- Keeps liquid that leaks from a pump head out of the housing behind it.
- Datum: the pump axis. All outlines are slots with round ends, centred on it, long side level.
- The housing's front panel has an opening of 47 x 31 mm, through which the head is bolted to the frame.
- The head's rear face closes level on the panel. It has a groove 1.4 mm deep, between outlines of 46 x 30 and 56 x 40 mm. Inside the groove a metal boss of 46 x 30 mm, 5 mm high, passes the opening and seats on the frame; a round pilot on it centres the head.
- The head's two fixing screws lie inside the opening. They go in from the pump side, through 4.5 mm holes in the boss.
- The bolts must seat on metal, so the seal may not hold the head off.
- Aqueous leaks without pressure; removed now and then for service.
- 120 a year.

The head seats metal on metal, so the seal has to live in the groove and give way easily. Closed-cell foam does both and soaks up nothing.

Sheet of 2 mm in a 1.4 mm groove is squeezed by 30%. That follows small errors in the panel without loading the bolts much.

The band is 4 mm wide, from 47 x 31 to 55 x 39 mm. Its inner edge matches the panel's opening, so its whole width bears on the panel. In the 5 mm groove it has 0.5 mm on each side to spread into. As one closed ring round the opening, it also surrounds both screws, so no leak reaches them along the panel. It can't close their holes, which lead from the pump side past the ring into the housing. Each screw therefore needs a little silicone sealant under its head, renewed whenever the head has been off. It is laser cut from sheet.

The part in CadQuery (millimetres):

```python
"""Head gasket."""

import cadquery as cq

FOAM_T = 2
GASKET_W = 4
GASKET_RING = (51, 35)


def gasket_ring(wide):
    """A band round the pilot and both head screws."""
    return (
        cq.Workplane("XY")
        .slot2D(*(size + wide for size in GASKET_RING))
        .slot2D(*(size - wide for size in GASKET_RING))
    )


def make_head_gasket():
    """Closed-cell foam in the rear plate's groove; it keeps leaks out of the housing"""
    return gasket_ring(GASKET_W).extrude(FOAM_T)


result = make_head_gasket()
```
